An instrument of 15 kg stands on a deck and must return to the same spot each time it has been away for service. Six small blocks round it do this. Three give it fixed contacts, and three opposite ones push it against them.

- The instrument has upright steel walls that begin 8 mm above the deck, on feet.
- The deck has two M5 threads for each block, 26 mm apart and parallel to the wall. Their line is 7 mm from the wall at the fixed contacts and 10 mm at the pushing ones.
- The push must be adjustable by hand tool and then locked.
- The instrument's own slide kicks with up to 40 N.
- Clean laboratory.
- Sixty a year; one shape for both jobs is preferred.

One block serves both jobs: 44 x 14 x 22 mm, milled from 6061 bar and anodised. Its screws lie on its middle line, 7 mm from either face. At the fixed contacts the face therefore touches the wall, and at the pushing ones it stands 3 mm off.

An M6 thread crosses the block 15 mm above the deck. On the pushing side a set screw goes through it, with a lock nut behind. It meets the wall 7 mm above its lower edge. On the fixed side the thread stays empty, which costs less than keeping a second part.

Two M5 cap screws hold the block down, with their heads sunk 6 mm in 10 mm counterbores. The set screws load the blocks far more than the kicks do. Tightened to 0.5 N m, which is enough, each pushes with about 0.5 / (0.2 x 0.006) = 417 N. At worst this and a 40 N kick meet a fixed block's top and try to tip it over its lower edge: 457 x 22 / 7 = 1436 N, shared by both cap screws. Tightened to 5 N m, each of these clamps with about 5 / (0.2 x 0.005) = 5000 N, so the block does not tip, and at a friction of 0.15 it does not slide below 1500 N.

The cross thread is drilled and tapped in a jig after milling.

The model, in CadQuery:

```python
"""Reader block."""

import cadquery as cq

CLEAR = {3: 3.4, 4: 4.5, 5: 5.5, 6: 6.6, 8: 9}  # ISO 273 medium
SINK = {3: 6.5, 4: 8, 5: 10, 6: 11, 8: 15}  # counterbores for ISO 4762
BLOCK_L = 44
BLOCK_W = 14
BLOCK_H = 22
BLOCK_HOLES = 26
THRUST_Z = 15

BLOCK_SCREWS = [(-BLOCK_HOLES / 2, 0), (BLOCK_HOLES / 2, 0)]

stop = (
    cq.Workplane("XY")
    .box(BLOCK_L, BLOCK_W, BLOCK_H, centered=(True, True, False))
    .edges("|Z")
    .fillet(3)
    .faces(">Z")
    .workplane(origin=(0, 0, BLOCK_H))
    .pushPoints(BLOCK_SCREWS)
    .cboreHole(CLEAR[5], SINK[5], 6)
)

# Threads are plain, at the major diameter.
stop = stop.faces("<Y").workplane(origin=(0, -BLOCK_W / 2, THRUST_Z)).hole(6)

result = stop
```
